- Two AA cells lie side by side, 15 mm apart, in a toy's plastic battery bay. This part joins the plus pole of one to the minus pole of the other.
- Datum: the bay's floor, at the end wall. Cell axes are 7.5 above the floor; the plus pip is 5.1 across.
- The minus pole presses through a coil spring, 4.7 across, soldered to this part. Each pole pushes it against the wall with about 6 N.
- Guard ribs stand 21.8 apart and 1.1 out from the wall. The part's face must stay about 0.7 behind their fronts, so that a reversed cell can't touch it.
- Lips at the ribs' feet, 2.8 high, leave a slot of 0.5 along the wall.
- The floor is 1.5 thick, with a hole of 3.8 by 1.2 against the wall. The door is 15 above the floor.
- Current: 0.3 A, 0.65 A at most. Needed: 200,000 a year.

A flat plate backed by the wall needs no stiffness of its own, so thin steel is enough. It is stamped from DC01, 0.4 thick, and nickel-plated to take solder and resist corrosion.

At 0.4 it slips into the 0.5 slot behind the lips, and its face lies 0.7 behind the guard ribs. The plate is 21.4 wide, which covers both poles and leaves 0.2 a side at the top of the ribs. It is 12.5 high: the pip reaches up to 10.1, and the door is still 2.5 away.

A tail 3.2 wide goes through the floor and is bent over behind it with an inside radius of 0.4. That locks the plate in without a screw. The tail leaves about 4 mm lying flat against the back of the floor. A 1.5 hole near the foot hangs the plate on the plating rack.

The part in FreeCAD (millimetres):

```python
"""Bridge contact, drawn lying on its back: y runs up from the bay's floor, z from the end wall toward the cells."""

import math
import FreeCAD as App
import Part
from FreeCAD import Vector

FAR = 60  # past the plate's edges
CELL_PITCH = 15
BAY_WALL = 1.5
CONTACT_T, CONTACT_W, CONTACT_H, CONTACT_TAIL, CONTACT_BEND = 0.4, 6.4, 12.5, (3.2, 6.4), 0.4


def flipped(points):
    """The mirror image of a row of points, run the other way."""
    return [(-u, v) for u, v in points[::-1]]


def block(x0, x1, y0, y1, z0, z1):
    return Part.makeBox(abs(x1 - x0), abs(y1 - y0), abs(z1 - z0), Vector(min(x0, x1), min(y0, y1), min(z0, z1)))


def contact_outline(width):
    side = [(CONTACT_TAIL[0] / 2, -CONTACT_TAIL[1]), (CONTACT_TAIL[0] / 2, 0), (width / 2, 0), (width / 2, CONTACT_H - 1.5), (width / 2 - 1.5, CONTACT_H)]
    return side + flipped(side)


CONTACT_R, CONTACT_HOLE = 0.4, (1.5, 2)  # corners; diameter and height of the hole for plating racks
width = CONTACT_W + CELL_PITCH
bent = True

start = CONTACT_BEND - BAY_WALL - 0.02
allowance = math.pi / 2 * (CONTACT_BEND + CONTACT_T / 2)
bend = Vector(0, start, CONTACT_T + CONTACT_BEND), Vector(-1, 0, 0)

points = [Vector(x, y, 0) for x, y in contact_outline(width)]
plate = Part.Face(Part.makePolygon(points + points[:1])).extrude(Vector(0, 0, CONTACT_T))
corners = [e for e in plate.Edges if e.BoundBox.ZLength > CONTACT_T / 2]
plate = plate.makeFillet(CONTACT_R, corners)
plate = plate.cut(Part.makeCylinder(CONTACT_HOLE[0] / 2, CONTACT_T + 2, Vector(0, CONTACT_HOLE[1], -1)))

if bent:
    end = plate.common(block(-FAR, FAR, -FAR, start - allowance, -1, 1)).Solids[0]
    plate = plate.cut(block(-FAR, FAR, -FAR, start, -1, 1)).Solids[0]
    section = min(plate.Faces, key=lambda f: f.CenterOfMass.y)
    elbow = section.revolve(*bend, 90)
    end = end.translated(Vector(0, allowance, 0)).rotated(*bend, 90)
    plate = plate.fuse(elbow).fuse(end).removeSplitter()

result = plate
Part.show(result)
```
